Inside the piston of an air clamp, three 4 mm balls are forced outward by the cam grooves they follow, with up to 480 N each, and a separate part must back them. It sits on a flat plate (z = 0) in a steel pocket 14 mm across and 6.2 mm high, around an 11.5 mm neck that holds the balls at z = 3, 120 degrees apart, with their centres 4.2 mm from the axis. It is lowered over the balls at assembly, moves with them and carries no torque; it runs in grease, and 3,000 are needed a year.

The load is a small, hard contact at three places, so this is a ring of 42CrMo4, turned, milled, hardened and ground. A softer ring would dent under the balls and let them move away from their grooves.

The outside is ground to 13.97 mm, so the steel pocket supports it closely. At 6 mm tall it has 0.2 mm of end play and is never squeezed.

The bore is 11.8 mm, which clears the neck, but the balls reach 6.2 mm from the axis. Each therefore gets a flute of 4.2 mm diameter, cut 0.3 mm into the bore. Its radius is only 0.1 mm larger than the ball's, which spreads the load far better than a plain bore. The flutes run the full height so that the ring drops straight over the balls. Once there, they keep it from turning, so it needs no key.

The part in CadQuery (millimetres):

```python
"""Ball bushing. Hard ring that keeps the balls in their grooves, with a close seat for each."""

import cadquery as cq

EDGE = 0.3
BALL = 4
BALLS = 3
BALL_RADIUS = 4.2
NECK_H = 6
BUSH = 14
BUSH_BORE = 11.8
BUSH_GROUND = BUSH - 0.03
BALL_SEAT = BALL + 0.2  # three flutes in the bushing's bore
SEAT_RADIUS = BALL_RADIUS - (BALL_SEAT - BALL) / 2

seats = (
    cq.Workplane("XY", origin=(0, 0, -NECK_H))
    .polarArray(SEAT_RADIUS, 0, 360, BALLS)
    .circle(BALL_SEAT / 2)
    .extrude(3 * NECK_H)
)

bushing = (
    cq.Workplane("XY")
    .circle(BUSH_GROUND / 2)
    .circle(BUSH_BORE / 2)
    .extrude(NECK_H)
    .edges("%CIRCLE")
    .chamfer(EDGE)
    .cut(seats)
)

result = bushing
```
